A child turns a walking toy on and off with this lever, under its chest.

Heights run down from the upper thrust face of the pivot; the blade points forward.

- Pivot: a 4 mm steel sleeve, 9.5 mm between thrust faces. Below it is a screw head, 5.5 mm across and 2.4 mm high.
- Behind the axis hangs a contact spring, 7 mm wide and flat down to 12.2 mm. Hold it 4.3 mm from the axis when off and 5.1 mm when on, as low down as possible. It presses with up to 4 N, and when on, the cell's own spring adds up to about 6 N.
- Both positions must hold by themselves.
- Fixed stops, 4 mm from the axis and down to 3.9 mm, give a 3.6 mm wide blade a throw of 65 degrees.
- The battery cover's rim is 4.3 mm down and reaches 5.4 mm ahead of the axis. The blade passes over it and must stick out for a fingertip.
- The head of the neck's screw, 5.5 mm across, sits 6.2 mm ahead of the axis and reaches 0.7 mm down. Hub and blade must clear it.
- Dry rooms; 20,000 a year.

Acetal slides on steel without grease and doesn't tire, which suits a part that rubs on both a sleeve and a spring. In black it shows a child where to push.

The hub is 9.1 mm long, which leaves 0.4 mm of end play, with a 4.15 mm bore. At 6.2 mm across it clears the neck's screw head by 0.3 mm, and the blade passes at least 1.1 mm below that head. The blade is 2 mm thick, lies level with the stops and just above the cover's rim, and reaches 11.2 mm from the axis, so about 4 mm stand out past the cover in either position.

The spring should be pressed low down, yet the screw's head is in the way there. So the cam hangs on a stem beside the head, with a 5.9 mm bore round it, and works from 10.9 to 12 mm below the hub's top. It has two flats, 4.3 and 5.1 mm from the axis. The corner between them is cut back to 5.35 mm: a hump of 0.25 mm above the "on" flat that keeps either position. The mould parts under the blade, and one half steps down to the cam.

The part in CadQuery (millimetres):

```python
"""Switch lever. z = 0 is the hub's upper end, up to 0.4 mm below the pivot's upper thrust face, and z runs up. The blade points along -x. The cam hangs beside the screw's head; it has a flat for off and one for on, with a low hump between that keeps either."""

from math import cos, radians, sin
import cadquery as cq

SWITCH_THROW = 65
SWITCH_HUB_D = 6.2
SWITCH_BORE = 4.15
SWITCH_LEN = 9.1
BLADE_LEN, BLADE_W, BLADE_T, BLADE_DROP = 11.2, 3.6, 2, 1.8
CAM_OFF, CAM_ON, CAM_PEAK, CAM_DROP, CAM_HIGH = 4.3, 5.1, 5.35, 10.9, 1.1
CAM_STEM_R, CAM_STEM_FROM, HEAD_ROOM_D = 3.9, 7, 5.9
LEAST_DRAFT = 0.6


def turned(point, angle):
    a = radians(angle)
    return point[0] * cos(a) - point[1] * sin(a), point[0] * sin(a) + point[1] * cos(a)


def cam_sector(r, z0, z1):
    """The cam's outline from z0 to z1, cut off round at radius r."""
    level = cq.Workplane("XY").workplane(offset=z0)
    return level.polyline(cam).close().extrude(z1 - z0).intersect(level.circle(r).extrude(z1 - z0))


half = SWITCH_THROW / 2
corner = (CAM_ON - CAM_OFF * cos(radians(SWITCH_THROW))) / sin(radians(SWITCH_THROW))
cam = [(0, 0), turned((3.2, -2.6), -half), turned((CAM_ON, -1.2), -half), turned((CAM_OFF, -corner), half), turned((CAM_OFF, 2), half), turned((2.8, 2.8), half)]

head_room = cq.Workplane("XY").workplane(offset=-SWITCH_LEN).circle(HEAD_ROOM_D / 2).extrude(SWITCH_LEN - CAM_DROP - CAM_HIGH)
hub_plane = cq.Workplane("XY").workplane(offset=-BLADE_DROP - BLADE_T)
hub_top = hub_plane.circle(SWITCH_HUB_D / 2).extrude(BLADE_DROP + BLADE_T, taper=LEAST_DRAFT)
hub_bottom = hub_plane.circle(SWITCH_HUB_D / 2).extrude(BLADE_DROP + BLADE_T - SWITCH_LEN)
blade = (
    cq.Workplane("XY", origin=(BLADE_W / 4 - BLADE_LEN / 2, 0, -BLADE_DROP))
    .slot2D(BLADE_LEN + BLADE_W / 2, BLADE_W)
    .extrude(-BLADE_T)
)
bore = cq.Workplane("XY").circle(SWITCH_BORE / 2).extrude(-SWITCH_LEN)

result = (
    cam_sector(CAM_STEM_R, -CAM_STEM_FROM, -CAM_DROP)
    .union(cam_sector(CAM_PEAK, -CAM_DROP, -CAM_DROP - CAM_HIGH))
    .cut(head_room)
    .union(hub_top)
    .union(hub_bottom)
    .union(blade)
    .cut(bore)
)
```
